Four pads end the travel of an overhead linear axis, two at each end, which makes 1,200 a year. A pair has to stop a carriage that arrives with up to 3.5 J, within 4.5 mm, and neither pad should pass on more than 1.5 kN. Each pad sits on a flat aluminium foot 10.3 mm wide and 10.5 mm high, whose lower outer corner is bevelled by 3.8 mm. The carriage's striking face is flat. It begins 1.4 mm below the foot's top edge and has a slot that covers the inner 4.1 mm of the foot's width, and 5.6 mm over a height of 2.2 mm. With the pad unloaded, the carriage touches it 8 mm in front of the foot. Over the pad runs the beam, whose flat underside lies 0.5 mm lower than the foot's top edge. Oil from the guide may reach it, and the hall is dusty.

Each pad must take 1.75 J in a very short stroke, which calls for hard rubber rather than a soft bumper. Nitrile rubber of 90 Shore A also stands the guide's oil. The pad is cut from 8 mm sheet by water jet, so it needs no tool of its own, and it is glued to the foot. A cutting die would leave hollow sides on a pad so hard, thick and narrow.

Apart from the slot's short wider strip and 0.2 mm along the rest of its edge, the outline keeps to the part of the foot that the carriage strikes: 6.4 by 8.9 mm, with the outer corner bevelled to follow the foot. That gives about 50 mm². At 4 mm the pad is squeezed to half its thickness, and I estimate 1.25 kN, or 25 MPa. This is hard on the rubber, so force and lasting set are still to be tested. The squeezed pad also swells by about 1.8 mm upward and so presses on the beam, 1.1 mm above it. That adds to the force, so the test needs the beam in place. The corners are rounded by 0.5 mm.

The part in CadQuery (millimetres):

```python
"""Buffer pad. Hard nitrile rubber, 90 Shore A.

x runs outward from the middle between the two feet, y up, z through the pad's thickness.
The foot's inner edge is at x = 8.5, its top edge at y = -14.
"""

import cadquery as cq

EDGE = 0.5
PAD_T = 8
PAD_Y, PAD_TOP = 12.4, -15.6  # inner and upper edge
FOOT_W = 37.6  # over both feet
FOOT_BOTTOM = -24.5
FOOT_BEVEL = 3.8


def foot_edge():
    """The bevelled outer edge of the foot and of its pad (x, y)."""
    return [(FOOT_W / 2 - FOOT_BEVEL, FOOT_BOTTOM), (FOOT_W / 2, FOOT_BOTTOM + FOOT_BEVEL)]


def pad_corners():
    return [(PAD_Y, FOOT_BOTTOM), *foot_edge(), (FOOT_W / 2, PAD_TOP), (PAD_Y, PAD_TOP)]


result = (
    cq.Workplane("XY")
    .polyline(pad_corners())
    .close()
    .extrude(PAD_T)
    .edges("|Z")
    .fillet(EDGE)
)
```
